A prosthetic hand plugs into this turning part of the wrist. Positions are from the fixed housing's front face. Behind it are two 25 × 37 × 7 bearings, from 0.5 to 7.5 and 11.5 to 18.5 mm, and a 0.3 mm shim ring between the rear one and its circlip. A gear wheel, whose front face lies 22 mm back, drives from the rear through a 10 mm sleeve on the axis: two bronze washers, 18 mm across and 1 mm thick, and a 20 mm disc spring grip this part between them and slip at 2.3 N m. Ahead, the hand's 24 mm spigot goes in 13.5 mm deep and its 38 mm flange stops at 20 mm. A 3 mm key pin stands 15.2 mm off the axis and reaches in 3.2 mm. Two hand screws, M4 with 11 mm heads, lock the spigot from opposite sides at 13.5 mm. The hand carries 150 N up to 98 mm ahead of the face; 60 a year.

Nearly everything here is round and shares one axis, so it is turned from 7075, with the screw seats and threads milled afterwards. The rear is a 24.98 mm journal on which both bearings slide. A 28.8 mm shoulder meets the front inner ring, and a groove of 23.9 mm takes a circlip behind the rear one.

The journal is bored to 20.4 mm so that the 20 mm disc spring fits inside. That leaves a 2.3 mm wall. The bag's moment at the front bearing is 150 × 102 mm = 15.3 N m, which gives 18 MPa. An 8 mm thick floor with a 10 mm hole is what the washers grip, and a shallow recess holds the rear one.

In front, a 45 mm collar covers the bearing and tapers into a 36 mm neck. The 24 mm socket is 14 mm deep, so the flange seats before the spigot bottoms. The 6 mm neck wall has room for 5.6 mm of M4 thread, of which each screw uses 4.4 mm. A 3.1 mm hole takes the key.

The model, in build123d:

```python
"""Wrist spindle."""

import math
from build123d import *

SLIDING = 0.02  # one ring of each bearing is pressed; the other slides home with this play, so that no press force passes the balls
HINGE_BEARING = (25, 32, 4)
SLIDING_JOURNAL_R = (HINGE_BEARING[0] - SLIDING) / 2
WRIST_BEARING = (25, 37, 7)
WRIST_RACE_R = 14.4
WRIST_BEARINGS = (-7.5, -18.5)
SHIM_T = 0.3
CIRCLIP_GROOVE = 23.9
SPINDLE_END = -21.8
CIRCLIP_FACE = WRIST_BEARINGS[1] - SHIM_T
SPINDLE_FLOOR = -13
SPINDLE_BORE_R = 10.2
SLEEVE_D = 10
SLIP_WASHER = (10.2, 18, 1)
PINION_TOP = -22
NECK_R, NECK_COLLAR_R, NECK_END, COUPLING_D, COUPLING_FLOOR = 18, 22.5, 20, 24, 6
COUPLING_SCREW_AT = 13.5
COUPLING_SEAT = 17.6
COUPLING_HEAD = (11, 4.5)
COUPLING_M = 4
KEY = (3, 6)
KEY_R = 15.2
KEY_REACH = 3.2
UP, DOWN = (Align.CENTER, Align.CENTER, Align.MIN), (Align.CENTER, Align.CENTER, Align.MAX)
CUT = Mode.SUBTRACT


def polar(radius, angle):
    return radius * math.cos(math.radians(angle)), radius * math.sin(math.radians(angle))


def radial(angle, height, radius, slope=0):
    """A place on a round face: z points outward, y up. slope: the face leans outward at its top."""
    return Location((*polar(radius, angle), height)) * Rot(0, 0, angle + 90) * Rot(90 + slope, 0, 0)


def broken(profile):
    """A closed profile of (r, z) points; a third number is the chamfer at that corner."""
    points = []
    for before, here, after in zip(profile[-1:] + profile[:-1], profile, profile[1:] + profile[:1]):
        for other in (before, after) if len(here) > 2 else (None,):
            share = here[2] / math.dist(here[:2], other[:2]) if other else 0
            points.append(tuple(h + (o - h) * share for h, o in zip(here[:2], other or here)))
    return points


def half_section(profile):
    with BuildSketch(Plane.XZ) as sketch:
        with BuildLine():
            Polyline(broken(profile), close=True)
        make_face()
    return sketch.sketch


def blind(diameter, depth):
    """Cuts a hole down z at the active places."""
    Cylinder(diameter / 2, depth, align=DOWN, mode=CUT)


WRIST_BEARING_FACE = WRIST_BEARINGS[0] + WRIST_BEARING[2]
WASHER_SEAT = PINION_TOP + SLIP_WASHER[2]
WRIST_SPINDLE = [(SLEEVE_D / 2, WASHER_SEAT, 0.3), (SLIP_WASHER[1] / 2 + 0.2, WASHER_SEAT), (SLIP_WASHER[1] / 2 + 0.2, SPINDLE_END), (SLIDING_JOURNAL_R, SPINDLE_END, 0.4), (SLIDING_JOURNAL_R, CIRCLIP_FACE - 1.3),
                 (CIRCLIP_GROOVE / 2, CIRCLIP_FACE - 1.3), (CIRCLIP_GROOVE / 2, CIRCLIP_FACE), (SLIDING_JOURNAL_R, CIRCLIP_FACE), (SLIDING_JOURNAL_R, WRIST_BEARING_FACE), (WRIST_RACE_R, WRIST_BEARING_FACE), (WRIST_RACE_R, 0.5),
                 (NECK_COLLAR_R, 0.5, 0.3), (NECK_COLLAR_R, 3), (NECK_R, 6.5), (NECK_R, NECK_END, 0.5), (COUPLING_D / 2, NECK_END, 0.8), (COUPLING_D / 2, COUPLING_FLOOR),
                 (SPINDLE_BORE_R, COUPLING_FLOOR, 0.3), (SPINDLE_BORE_R, SPINDLE_FLOOR), (SLEEVE_D / 2, SPINDLE_FLOOR)]
KEY_AT = (-KEY_R, 0, NECK_END)
COUPLING_PLACES = [radial(angle, COUPLING_SCREW_AT, COUPLING_SEAT) for angle in (90, 270)]

with BuildPart() as spindle:
    revolve(half_section(WRIST_SPINDLE))
    with Locations(COUPLING_PLACES):
        Cylinder(COUPLING_HEAD[0] / 2 + 0.5, 3, align=UP, mode=CUT)
        blind(COUPLING_M, 7)
    with Locations(KEY_AT):
        blind(KEY[0] + 0.1, KEY_REACH + 0.8)
        Cone(KEY[0] / 2, KEY[0] / 2 + 0.45, 0.45, align=DOWN, mode=CUT)

result = spindle.part
```
